Job: to keep an orbiting roller cage in its place on a crankshaft, in a robot-joint reducer. All sizes are about the crankshaft's axis.

- The washer sits on a 30 mm journal, against a shoulder with an R0.5 root. A taper bearing's inner ring clamps it there, with 2.5 kN of preload.
- The cage, 49 inside and 60 outside, runs 2.2 mm off the axis and rubs on the washer's face.
- At one end of the shaft the washer lies in a 62 mm bore in soft steel, which it must not touch. The bore's mouth has a 2 mm chamfer, which the cage clears.
- The bearing's ring stands 2.2 mm from the shoulder. The washer's thickness adds to the bearings' preload stack.
- 600 rpm, in grease.
- 7,200 a year.

A flat ring does the whole job, and 7,200 a year pays for a compound die that pierces and blanks it in one stroke. C45 can be hardened, which the rubbing cage needs. Both faces are then ground, because the thickness counts in the preload.

- The bore is 31.1, so the washer clears the R0.5 root and lies flat on the shoulder.
- The outside is 58. It stays 2 mm off the surrounding bore, and where the cage swings out furthest its flat face still backs 2.1 mm of the cage's width.
- The thickness is 2.2, which fills the gap between shoulder and bearing.
- Both outer edges are rounded by 0.2, by tumbling after the grinding. Grinding leaves the hard rim sharp, and the cage, which overhangs it by up to 3.2 mm, slides across it and would be shaved.

There are no other features, and either face can go first.

The part in CadQuery (millimetres):

```python
"""Thrust washer."""

import cadquery as cq

GROOVE_CORNER = 0.5  # root radius of the crankshaft's shoulder
TAPER_BORE = 30
WASHER_D, WASHER_BORE, WASHER_T = 58, TAPER_BORE + 2 * GROOVE_CORNER + 0.1, 2.2
WASHER_EDGE = 0.2  # radius, tumbled after grinding: the roller cage slides across the rim
bore = WASHER_BORE
outer = WASHER_D
thickness = WASHER_T

ring = (
    cq.Workplane("XY")
    .circle(outer / 2)
    .circle(bore / 2)
    .extrude(thickness)
    .edges("%CIRCLE")
    .edges(cq.selectors.RadiusNthSelector(-1))
    .fillet(WASHER_EDGE)  # both outer edges
)

result = ring
```
